The rear radar of a spraying drone hangs under a round crossbar between the landing legs. Something has to join the two and keep the radar's aim.

Datum: the bar's axis is x, z is up, and the origin is at the bar's cross hole.

- Bar: 18 mm aluminium tube with a 4.2 mm hole along y. Its ends are free when this piece is fitted.
- Radar: 0.58 kg, with its centre of mass about 30 mm to −x. Its mounting pad, 54 mm along y and 36 mm along x, faces up at z −28 and has M4 threads at y ±20.
- The radar must not turn on the bar in landings or when hosed down.
- Screws must be reachable from above with a straight key.
- 50,000 a year, outdoors.

Seen along the bar, the job is a ring, a web and a flat foot, and that outline never changes. So I extrude it in 6063-T6, saw off 40 mm and drill three holes. A split clamp would need more pieces and could slip; since the bar's ends are free, a closed ring simply slides on.

The ring's bore is 18.5 mm. A bore of 18.2 mm would be too tight: it would leave 0.2 mm over the bar, and an extruded bore of this size can come out 0.2 mm small, so some rings wouldn't slide on. At 18.5 mm even such a ring has 0.3 mm left. An M4 screw through ring and bar sets both the position and the aim, so friction isn't relied on to stop the radar from turning. The screw has 0.2 mm of play in the 4.2 mm holes, so on the screw alone the radar could still rock by about 1° either way (0.2/24 + 0.2/18 = 0.019 rad). The 40 mm length steadies the radar, whose weight hangs to one side, but in the 18.5 mm bore it could also tip by 0.7° either way (0.5/40 = 0.0125 rad). With the screw alone, then, the radar would still turn a little on the bar in landings, which misses the brief. So the ring is also bonded to the bar with a gap-filling epoxy, with the foot held true in a jig while it sets. The radar's mass hangs about 90 mm below the bar, so a landing shock of 10 g along y would turn the ring with 5.1 N m (0.58 × 98 × 0.09). Over 40 mm of an 18 mm bar that shears the bond by 0.25 MPa (2 × 5100/(π × 18² × 40)), and such an epoxy holds some 10 MPa.

The foot is 52 mm wide and 4 mm thick and covers nearly all of the pad's width. The ring is only 24 mm wide, so the screws at ±20 mm stand clear of it and a key comes straight down on them. A 5 mm web joins the two.

The model, in build123d:

```python
"""Radar hanger."""

from math import atan2, cos, radians, tan
from build123d import *

ADD = Mode.ADD
CUT = Mode.SUBTRACT
ASIDE = Mode.PRIVATE
XY = Plane.XY
YZ = Plane.YZ
XZ = Plane.XZ
BOTH = (1, -1)
SPINDLE_THREAD = 24
SPINDLE_PITCH = 1.5
BAR_D = 18
BACK_RADAR_DROP = 28


def outline(corners, inset=0.0, z=0.0):
    """A sketch through corners (x, y) or (x, y, radius), moved inward by inset."""
    points = [Vector(c[0], c[1], z) for c in corners]
    hand = 1 if sum(a.cross(b).Z for a, b in zip(points, points[1:] + points[:1])) > 0 else -1
    runs = []
    for k, corner in enumerate(corners):
        come, go = (points[k] - points[k - 1]).normalized(), (points[(k + 1) % len(points)] - points[k]).normalized()
        tip = points[k] + Vector(0, 0, hand).cross(come + go) * (inset / (1 + come.dot(go)))
        if len(corner) == 2:
            runs.append([tip])
            continue
        turn = atan2(come.cross(go).Z, come.dot(go))
        r, half = max(corner[2] - inset * (1 if turn * hand > 0 else -1), 0.3), abs(turn) / 2
        runs.append([tip - come * r * tan(half), tip + (go - come).normalized() * r * (1 / cos(half) - 1), tip + go * r * tan(half)])
    edges = []
    for run, following in zip(runs, runs[1:] + runs[:1]):
        edges += [Edge.make_three_point_arc(*run)] if len(run) == 3 else []
        edges += [Edge.make_line(run[-1], following[0])] if (following[0] - run[-1]).length > 1e-6 else []
    return Face(Wire(edges))


def rect(w, h, r=0, at=(0, 0)):
    return [(at[0] + i * w / 2, at[1] + j * h / 2, r)[:3 if r else 2] for i, j in ((1, 1), (-1, 1), (-1, -1), (1, -1))]


def both_sides(half):
    return half + [(-c[0], *c[1:]) for c in reversed(half)]


def pad(corners, z0, z1, draft=0, on=XY, mode=ADD, inset=0.0):
    """A sketch drawn from z0 to z1; it has its size at z0 and narrows by the draft."""
    start = on * outline(corners, inset, z0)
    if not draft:
        return extrude(start, z1 - z0, dir=on.z_dir, mode=mode)
    return loft([start, on * outline(corners, inset + abs(z1 - z0) * tan(radians(draft)), z1)], ruled=True, mode=mode)


def spun(profile, on=XY, mode=ADD, inset=0.0):
    """A profile of (radius, z) revolved about the plane's normal."""
    return revolve(on * (XZ * outline(profile, inset)), Axis(on.origin, on.z_dir), mode=mode)


TAP_PITCH = {3: 0.5, 4: 0.7, 5: 0.8, 6: 1.0, SPINDLE_THREAD: SPINDLE_PITCH}


def holes(d, depth, spots, z, on=XY, way=-1, tap=0, reamed=False, flat=False, sunk=0):
    """Drilled holes that start at height z of the plane; tap is the depth of their thread, sunk the width of their countersink."""
    return [dict(at=on.from_local_coords((*spot[:2], z)), along=on.z_dir * way, d=d, depth=depth, tap=tap, reamed=reamed, flat=flat, sunk=sunk) for spot in spots]


def drill(listed):
    cutters = []
    for h in listed:
        r = (h["d"] - TAP_PITCH[h["d"]] if h["tap"] else h["d"]) / 2
        thread = [(h["d"] / 2, h["tap"]), (r, h["tap"])] if h["tap"] else []
        mouth = [(h["sunk"] / 2 + 1, -1), (r, h["sunk"] / 2 - r)] if h["sunk"] else [(h["d"] / 2, -1)]
        cutters.append(spun([(0, -1), *mouth, *thread, (r, h["depth"]), (0, h["depth"] + 0.6 * r * (not h["flat"]))], Plane(h["at"], z_dir=h["along"]), ASIDE))
    add(cutters, mode=CUT)


HANGER_L = 40
HANGER_BORE = BAR_D + 0.5  # an extruded bore can come out 0.2 small; epoxy fills the gap and keeps the ring from turning
HANGER_SECTION = (both_sides([(12, 12, 7), (12, -12, 7), (2.5, -12, 2), (2.5, 4 - BACK_RADAR_DROP, 2), (26, 4 - BACK_RADAR_DROP), (26, -BACK_RADAR_DROP)]), [rect(HANGER_BORE, HANGER_BORE, HANGER_BORE / 2 - 0.01)])
HANGER_SCREWS = [(0, i * 20) for i in BOTH]
HANGER_HOLES = [*holes(4.5, 5, HANGER_SCREWS, -BACK_RADAR_DROP, way=1), *holes(4.2, 25, [(0, 0)], 12, XZ)]
section = HANGER_SECTION
length = HANGER_L
on = YZ
listed = HANGER_HOLES

with BuildPart() as bar:
    pad(section[0], -length / 2, length / 2, on=on)
    for void in section[1]:
        pad(void, -length, length, on=on, mode=CUT)
    drill(listed)

result = bar.part
```
